This part joins a wheel's fixed axle to the 6 mm side plate of a field robot, and there are 80 to make a year. Take the plate's inner face as zero. The plate has a 30.2 mm hole and four 4.5 mm holes on a 43 mm circle, at 45° to the motor lead. The axle is 15 mm across with a flat 6 mm from its centre. A seal sleeve, 20 mm across, bears on this part 10 mm inboard, and the axle's round nut, 25 mm across and 5 mm high, pulls against it at zero. A wrapped motor lead, 4.6 mm thick, leaves the axle opposite the flat with its middle 2.3 mm inboard. The joint carries 11 N m of drive torque and a 22 N m bending moment, in wet soil.

The torque has to pass through the axle's flat, which is 9 mm wide. I put 5 mm reliefs past its ends, not in it, so the whole width bears over all 10 mm of thickness. One half carries the load at a time, and its edge sees 11,000 / (½ x 4.5 x 10 x 3) = 163 MPa. 6061-T6 bears that.

The body is turned to 52 mm, which leaves 2.5 mm outside the four M4 threads. A 30 mm pilot, 3 mm high, centres it in the plate. The pilot is hollowed to 26 mm, so the nut sits inside it on the flange's own face. The bending moment puts about 300 N on the most loaded screw, little for an M4.

A channel 5 mm wide and 6 mm deep is milled from the bore out through pilot and rim. The lead lies in it below the plate and isn't pinched when the screws are tightened.

CAD program (CadQuery, mm):

```python
"""Axle flange. z runs outward from the tyre's middle, so the inner face of the side plate (the link) is at z = 36, not zero. It is bolted to the link, and takes the drive's torque by the axle's flat. The lead lies in its channel."""

import math
import cadquery as cq

TRACK = 282
LEAD = 0.5  # lead-in chamfer
B6002 = (15, 32, 9)
LINK_Y = 190
JOG = 13
PAD_Z = LINK_Y - JOG - TRACK / 2  # the link's inner face at the axle
AXLE_FLANGE_D, AXLE_FLANGE_T, AXLE_PILOT_D, AXLE_PILOT, AXLE_PCD, AXLE_FLAT, RELIEF_D = 52, 10, 30, 3, 43, 6, 5
AXLE_NUT_D = 25
WINDOW_W = 5
CHANNEL_DEPTH = 6

AXLE_NECK = PAD_Z - AXLE_FLANGE_T
FLAT_W, RELIEF_X = 2 * math.sqrt((B6002[0] / 2) ** 2 - AXLE_FLAT ** 2), RELIEF_D / 2 - AXLE_FLAT


def plane_at(z):
    return cq.Workplane("XY", origin=(0, 0, z))


disc = plane_at(AXLE_NECK).circle(AXLE_FLANGE_D / 2).extrude(AXLE_FLANGE_T).edges("%CIRCLE").chamfer(LEAD)
pilot = (
    plane_at(PAD_Z)
    .circle(AXLE_PILOT_D / 2)
    .extrude(AXLE_PILOT)
    .faces(">Z")
    .edges()
    .chamfer(LEAD)
    .cut(plane_at(PAD_Z).circle(AXLE_NUT_D / 2 + 0.5).extrude(AXLE_PILOT))
)

bore = (
    plane_at(AXLE_NECK)
    .moveTo(-AXLE_FLAT, -FLAT_W / 2)
    .threePointArc((B6002[0] / 2, 0), (-AXLE_FLAT, FLAT_W / 2))
    .close()
    .extrude(AXLE_FLANGE_T)
)
# the reliefs lie past the flat's ends, so that it bears over its whole width
reliefs = (
    plane_at(AXLE_NECK)
    .pushPoints([(RELIEF_X, 0)])
    .slot2D(FLAT_W + RELIEF_D, RELIEF_D, 90)
    .extrude(AXLE_FLANGE_T)
)
channel = plane_at(PAD_Z - CHANNEL_DEPTH).box(
    AXLE_FLANGE_D, WINDOW_W, CHANNEL_DEPTH + AXLE_PILOT, centered=(False, True, False)
)
bolt_holes = plane_at(AXLE_NECK).polarArray(AXLE_PCD / 2, 45, 360, 4).circle(4 / 2).extrude(AXLE_FLANGE_T)

flange = disc.union(pilot).cut(bore).cut(reliefs).cut(channel).cut(bolt_holes)

result = flange
```
